A cylinder's yoke is clamped onto each rod by a nut that sits in a round pocket, 14.5 mm across and 8.2 mm deep. The customer's tool may lie over it, so nothing can stand out of the pocket. The rod's M8 x 1 stud rises 8 mm from the pocket's floor. The nut is tightened to 7 N m from the front, on a thread locker that tools can undo, and must come undone again for service. The air pulls on it with 236 N, and the end stops add jerks of about 560 N. Indoor machine use, 6,000 pieces a year.

A hexagon doesn't suit this pocket: at 13 mm across flats its corners measure 15 mm, and a socket would need still more room. I use a round nut, 13.6 mm across, driven from its front face.

Four notches, 3 mm wide and 1.4 mm deep, take the tool. At 7 N m each carries 7000 / (4 × 6.1) = 287 N. They run the full height, so each can be milled with one straight pass along the nut's axis.

The nut is 8 mm high. That matches the stud's rise from the pocket's floor and stays 0.2 mm below the pocket's rim. It is turned and tapped from free-cutting steel bar, and zinc-plated against rust.

CAD program (FreeCAD, mm):

```python
"""Slotted nut."""

import FreeCAD as App
import Part
from FreeCAD import Vector

EDGE = 0.3  # broken edges and lead-ins
M8_FINE = (8, 1)
NUT_D, NUT_H = 13.6, 8
NUT_SINK_D = 8.6
NUT_SLOTS, NUT_SLOT_W, NUT_SLOT_ROOT_D = 4, 3, 10.8

nut = Part.makeCylinder(NUT_D / 2, NUT_H, Vector(0, 0, -NUT_H))
rims = [e for e in nut.Edges if isinstance(e.Curve, Part.Circle)]
nut = nut.makeChamfer(EDGE, rims)

bore = Part.makeCylinder(M8_FINE[0] / 2, NUT_H + 2, Vector(0, 0, -NUT_H - 1))
# A 90 degree countersink is as deep as its radius
sink = Part.makeCone(0, NUT_SINK_D / 2, NUT_SINK_D / 2, Vector(0, 0, -NUT_SINK_D / 2))
nut = nut.cut(bore).cut(sink)

slot = Part.makeBox(NUT_D, NUT_SLOT_W, NUT_H + 2,
                    Vector(NUT_SLOT_ROOT_D / 2, -NUT_SLOT_W / 2, -NUT_H - 1))
for i in range(NUT_SLOTS):
    nut = nut.cut(slot.rotated(Vector(0, 0, 0), Vector(0, 0, 1), i * 360 / NUT_SLOTS))

result = nut.removeSplitter()
Part.show(result)
```
